A small gearmotor drives a lead screw through two spur gears, and this part holds all of them above a chassis. The carriage pushes with 15 N in work and 25 N at most, up or down, and friction adds a fifth; none of this thrust may reach the gearbox.

Positions are x, y from the housing's axis and z from its seam, in mm. Screw: (-21.5, 0), upright, with a 3 mm journal in a flanged bush 4.5 mm across and 5 long, flange 7.5 x 0.75. The thread's shoulder is at z = 14.8, and a clip with its washer ends at z = 9.55. Motor: (-21.5, -16), shaft down, face 12 x 10 mm at z = 14, 4 mm boss, two M1.6 holes 9 mm apart along x. Gears: 17.6 mm across, z = 4.3 to 7.8.

The chassis offers two 5.4 mm wells with floors at z = 5.6, at (-33, 7) and (-9.8, -9.7), for 2.2 mm screws from below. A carriage comes down to z = 15.7 over the screw, to 14.5 around it as far out as y = -9.8, and to 9.2 within 4.1 mm of (-21.5, 13). Its middle comes down to 13 within 13.2 mm of the housing's axis in x and 5.5 in y, and its tube socket to 2.6 within 5.8 mm of that axis. Quantity: 20,000 a year.

Thrust is the main load, so the screw's bush sits in the plate itself. The thread's shoulder bears on the bush's flange from above, and clip and washer bear from below on a boss that ends at z = 9.75. The gearbox sees only gear forces.

The two chassis wells lie on a line that passes 1 mm from the screw's axis. A push on the screw therefore hardly tips the plate. Ribs 2.4 mm deep lead the force from the bush to both legs, and pass above the gears.

Screw and motor share one moulding, which fixes their 16 mm centre distance in one tool. PC-ABS is stiff enough for this, and its 1.6 mm plate moulds without slides. Legs of 5.4 mm drop into the wells and take the thread-forming screws.

The motor's screws lie along x, so it is only 10 mm deep toward the carriage's way. Two pegs beside the motor's shaft end 0.4 mm above its gear and keep it from creeping up out of mesh. The plate stops at y = 4.5 at the screw, clear of the carriage.

The part in CadQuery (millimetres):

```python
"""Motor plate. The motor turns its flat side to the carriage, which passes it by 1.2."""

import math
import cadquery as cq

DRAFT = 0.6  # degrees, on deep moulded walls
PLAY = 0.2  # between mouldings that move
SCREW_AT = (-21.5, 0)
MODULE = 0.8
TEETH = 20
GEAR_W = 3.5
GEAR_Z = 4.3
MOTOR_AT = (SCREW_AT[0], SCREW_AT[1] - MODULE * TEETH)
PLATE_Z, PLATE_T, PLATE_BOSSES, BOSS_D = 14, 1.6, [(-33, 7), (-9.8, -9.7)], 5.4
BOSS_Z = 5.6
PILOT_D = 1.8
N20_W = 12
N20_H = 10
N20_BOSS = 4
N20_APART = 9
BUSH_D, BUSH_L, BUSH_FLANGE, BUSH_T = 4.5, 5, 7.5, 0.75


def lean(height):
    return abs(height) * math.tan(math.radians(DRAFT))


def turned(profile, at):
    """Revolves the outline (radius, height) about the upright axis at a point."""
    return cq.Workplane("XZ", origin=(*at, 0)).polyline(profile).close().revolve(360, (0, 0), (0, 1))


def boss(d, root, end, at):
    """A drafted round of diameter d at its root."""
    return turned([(0, root), (d / 2, root), (d / 2 - lean(end - root), end), (0, end)], at)


def bore(d, mouth, floor, at, lead_in=0.3, drafted=False):
    """A hole of diameter d at its floor, with a chamfered mouth."""
    r, step = d / 2 + (lean(floor - mouth) if drafted else 0), math.copysign(lead_in, floor - mouth)
    return turned([(0, mouth), (r + lead_in, mouth), (r, mouth + step), (d / 2, floor), (0, floor)], at)


def pilot(mouth, floor, at):
    """Cored hole for a thread-forming screw; it has its size halfway down."""
    return bore(PILOT_D - lean(floor - mouth), mouth, floor, at, drafted=True)


under = PLATE_Z - PLATE_T


def rounded(width, height, at):
    return cq.Workplane("XY", origin=(*at, under)).rect(width, height).extrude(PLATE_T).edges("|Z").fillet(2.5)


def slot(start, end, width, height):
    """A slot from one arc centre to the other, extruded from the plate's underside."""
    dx, dy = end[0] - start[0], end[1] - start[1]
    middle = ((start[0] + end[0]) / 2, (start[1] + end[1]) / 2, under)
    return (
        cq.Workplane("XY", origin=middle)
        .slot2D(math.hypot(dx, dy) + width, width, math.degrees(math.atan2(dy, dx)))
        .extrude(height)
    )


plate = rounded(N20_H + 1, MODULE * TEETH + 11.5, (SCREW_AT[0], (SCREW_AT[1] + MOTOR_AT[1]) / 2 - 1.25))
plate = plate.union(rounded(N20_W + 2, N20_H + 4, MOTOR_AT))
for root, at in zip((SCREW_AT, (SCREW_AT[0], PLATE_BOSSES[1][1])), PLATE_BOSSES):
    plate = plate.union(slot(root, at, BOSS_D + 2, PLATE_T))
for at in PLATE_BOSSES:  # ribs lead the screw's thrust to both bosses
    plate = plate.union(slot(SCREW_AT, at, 2.4, -2.4))
for y in (-4.2, 4.2):  # pegs keep the motor's gear in mesh
    plate = plate.union(boss(2.2, under, GEAR_Z + GEAR_W + 2 * PLAY, (MOTOR_AT[0], MOTOR_AT[1] + y)))
plate = plate.union(boss(BUSH_FLANGE, under, PLATE_Z - BUSH_L + BUSH_T, SCREW_AT))
plate = plate.cut(bore(BUSH_D + 0.02, PLATE_Z, PLATE_Z - (BUSH_L - BUSH_T), SCREW_AT, drafted=True))
for at in PLATE_BOSSES:
    plate = plate.union(boss(BOSS_D, under, BOSS_Z, at))
    plate = plate.cut(pilot(BOSS_Z, PLATE_Z, at))

# Holes for an N20 gearmotor whose screws lie along x
plate = plate.cut(bore(N20_BOSS + 0.2, PLATE_Z, under, MOTOR_AT, 0.2))
plate = plate.cut(
    cq.Workplane("XY", origin=(*MOTOR_AT, under))
    .pushPoints([(-N20_APART / 2, 0), (N20_APART / 2, 0)])
    .circle(1.8 / 2)
    .extrude(PLATE_T)
)

result = plate
```
